- The hatch closes the battery opening in the deck of an outdoor site robot, against rain and cement splashes.
- The opening is 256 mm across and 178 mm fore and aft, with 8 mm corners. Its centre is the datum.
- A foam seal, 8 mm wide and 3 mm thick, runs round the opening's edge. Spacers at the screws stop it at 2 mm.
- M4 nuts sit in the deck at 85 mm to each side and 102 mm ahead and behind.
- Room: a raised plate stands 112 mm behind the datum and a box 113 mm ahead. The deck ends 170 mm to each side, but the heads of its M6 screws, 150 mm to each side and 37 mm behind and 53 mm ahead, begin just under 145 mm out.
- The arm's connector juts from the box over the lid's right side, from 100 mm right of the datum and 25 mm above the deck.
- Fitters lift it off by hand: up 10 mm, 50 mm to the left, then away. It carries nothing but the foam's pressure.
- Quantity: 20 a year.

This lid only has to stay flat and press on foam, so it is a plain 3 mm sheet of 5052-H32. A flat blank needs no tool, and laser cutting gives outline and holes in one go.

The outline is 284 x 220 mm. It covers the seal with 6 mm to spare at the sides, and stays 2 mm clear of the plate behind, 3 mm clear of the box ahead and nearly 3 mm clear of the deck's screw heads.

The four 4.5 mm holes lie outside the foam, with nearly 3 mm between hole and seal, so water at a screw does not reach the opening, and thread lock has to seal the screw's own hole through the deck. There are no screws along the sides. The sheet's own stiffness has to keep the foam pressed there.

The corners are rounded at 8 mm. Tumbling takes the sharpness off every edge before powder coating.

CAD program (CadQuery, mm):

```python
"""Hatch. The datum, the opening's centre, is at x = 0, y = 247; y points ahead, and z = 0 is the underside."""

import cadquery as cq

SHEET = 3
CLEAR = {3: 3.4, 4: 4.5, 5: 5.5, 6: 6.6, 8: 9, 10: 11, 16: 17.5}


def grid(xs, ys):
    return [(x, y) for x in xs for y in ys]


HATCH_SCREWS = grid((-85, 85), (145, 349))


def make_hatch():
    return (
        cq.Workplane("XY")
        .center(0, 247)
        .rect(284, 220)
        .extrude(SHEET)
        .edges("|Z")
        .fillet(8)
        .faces(">Z")
        .workplane(origin=(0, 0, SHEET))
        .pushPoints(HATCH_SCREWS)
        .hole(CLEAR[4])
    )


result = make_hatch()
```
